Please design the piece between a servo motor and a grease-filled reducer; the shaft lies level. Datum is the reducer's back face, on the axis; angles count from a level line.

Reducer: face 250 mm across, bore 198 and free for 6 mm down to the turning carrier, an O-ring in the face at 206 mean diameter, and eight M8 threads on a 226 circle, in pairs 22° apart centred on 0, 90, 180 and 270°.

Motor: spigot 114.3 by 4 mm, four 13.5 mm holes on a 200 circle at 45°. Its mounting face belongs 34 mm from the datum, because the pinion is cut for that. The pinion's 56 mm hub passes through and runs in a seal 56 × 72 × 9.

The motor weighs 38 kg, is 440 mm long and reacts up to 88 N m. Grease must be filled and vented here. Make it for 300 robots a year.

One piece has to centre motor, seal and reducer on one axis, so it is turned from C45, then drilled and tapped.

- A 197.96 mm spigot, 4 long, enters the reducer. The face outside it closes the O-ring.
- On the motor's side a 114.3 register, 4.5 deep, takes the 4 mm spigot without bottoming. Below it lies the 72 mm seal seat, on a shoulder bored 60 so that the pinion's hub passes.
- Behind the shoulder a 170 mm room holds grease. Two M10 ports at ±65° lead into it, one to fill and one to vent, and miss all screws.
- Eight M8 cap screws hold it to the reducer, their heads sunk 9 mm.
- Four M12 threads are 23 deep. Their drill stops 5.75 mm short of the reducer's face, so no grease escapes along them.

The outside is 248 mm, just inside the reducer's 250.

CAD program (FreeCAD, mm):

```python
"""Elbow adapter. z runs along the level shaft, from the reducer's face to the motor; in place, y points down."""

from math import cos, radians, sin
import FreeCAD as App
import Part
from FreeCAD import Vector

EDGE_BREAK = 0.5
SLIP = 0.04
PITCH = {3: 0.5, 4: 0.7, 5: 0.8, 6: 1, 8: 1.25, 10: 1.5, 12: 1.75, 14: 2, 16: 2, 20: 2.5}
TAP_DRILL = {3: 2.5, 4: 3.3, 5: 4.2, 6: 5, 8: 6.8, 10: 8.5, 12: 10.2, 14: 12, 16: 14, 20: 17.5}
CLEAR = {3: 3.4, 4: 4.5, 5: 5.5, 6: 6.6, 8: 9, 10: 11, 12: 13.5, 14: 15.5, 16: 17.5, 20: 22}
HEAD = {3: 5.5, 4: 7, 5: 8.5, 6: 10, 8: 13, 10: 16, 12: 18, 14: 21, 16: 24, 20: 30}  # ISO 4762
SEAL_56 = {"bore": 56, "d": 72, "width": 9}
ELBOW_MOTOR = {"spigot": 114.3, "circle": 200}
SPIGOT_HIGH = 4
ELBOW_REDUCER = {"carrier": 196}
ELBOW_ADAPTER_HIGH = 34


def polar(r, angle):
    return r * cos(radians(angle)), r * sin(radians(angle))


def circle_of(count, d, first=0):
    return [polar(d / 2, first + 360 * k / count) for k in range(count)]


def groups_of(count, each, d, first, pitch):
    return [polar(d / 2, first + 360 * k / count + (n - (each - 1) / 2) * pitch) for k in range(count) for n in range(each)]


def sunk_screws(z, size, through, spots, edge):
    """Counterbores and clearance holes for cap screws."""
    r, sunk = HEAD[size] / 2 + 1, size + 1
    tools = []
    for x, y in spots:
        tools += [Part.makeCylinder(r, sunk, Vector(x, y, z - sunk)),
                  Part.makeCone(r, r + edge, edge, Vector(x, y, z - edge)),
                  Part.makeCylinder(CLEAR[size] / 2, through + 1, Vector(x, y, z - through - 1))]
    return tools


def tapped_holes(z, size, depth, spots):
    drilled_depth = depth + 3 * PITCH[size]
    tools = []
    for x, y in spots:
        tools += [Part.makeCylinder(TAP_DRILL[size] / 2, drilled_depth, Vector(x, y, z - drilled_depth)),
                  Part.makeCylinder(size / 2, depth, Vector(x, y, z - depth))]
    return tools


def grease_ports(r, angles, z, size, deep):
    tools = []
    for angle in angles:
        start = Vector(*polar(r + 1, angle), z)
        inward = Vector(*polar(-1, angle), 0)
        tools += [Part.makeCylinder(TAP_DRILL[size] / 2, deep + 1, start, inward),
                  Part.makeCylinder(size / 2, 14 + 1, start, inward)]
    return tools


ADAPTER_SCREWS = groups_of(4, 2, 226, 0, 22)

high, edge = ELBOW_ADAPTER_HIGH, 1
pilot = (ELBOW_REDUCER["carrier"] + 2 - SLIP) / 2
rim = 248 / 2
outside = [(pilot - edge, -4), (pilot, -4 + edge), (pilot, 0),
           (rim - edge, 0), (rim, edge), (rim, high - edge), (rim - edge, high)]

# Grease room, the seal's shoulder and seat, and the register for the motor's spigot.
seat = high - 10 - SEAL_56["width"]
register = high - SPIGOT_HIGH - 0.5
room = 170 / 2
shoulder = (SEAL_56["bore"] + 4) / 2
seal = SEAL_56["d"] / 2
spigot = ELBOW_MOTOR["spigot"] / 2
inside = [(room + edge, -4), (room, -4 + edge), (room, seat - 2),
          (shoulder + edge, seat - 2), (shoulder, seat - 1), (shoulder + edge, seat),
          (seal, seat), (seal, register - edge), (seal + edge, register),
          (spigot, register), (spigot, high - edge), (spigot + edge, high)]

corners = [Vector(r, 0, z) for r, z in outside + inside[::-1]]
section = Part.Face(Part.makePolygon(corners + corners[:1]))
adapter = section.revolve(Vector(0, 0, 0), Vector(0, 0, 1), 360)

ELBOW_ADAPTER_HOLES = [*sunk_screws(high, 8, high, ADAPTER_SCREWS, EDGE_BREAK),
                       *tapped_holes(high, 12, 23, circle_of(4, ELBOW_MOTOR["circle"], 45))]
ELBOW_PORTS = grease_ports(124, (65, -65), 8, 10, 42)

for tool in ELBOW_ADAPTER_HOLES + ELBOW_PORTS:
    adapter = adapter.cut(tool)

result = adapter.removeSplitter()
Part.show(result)
```
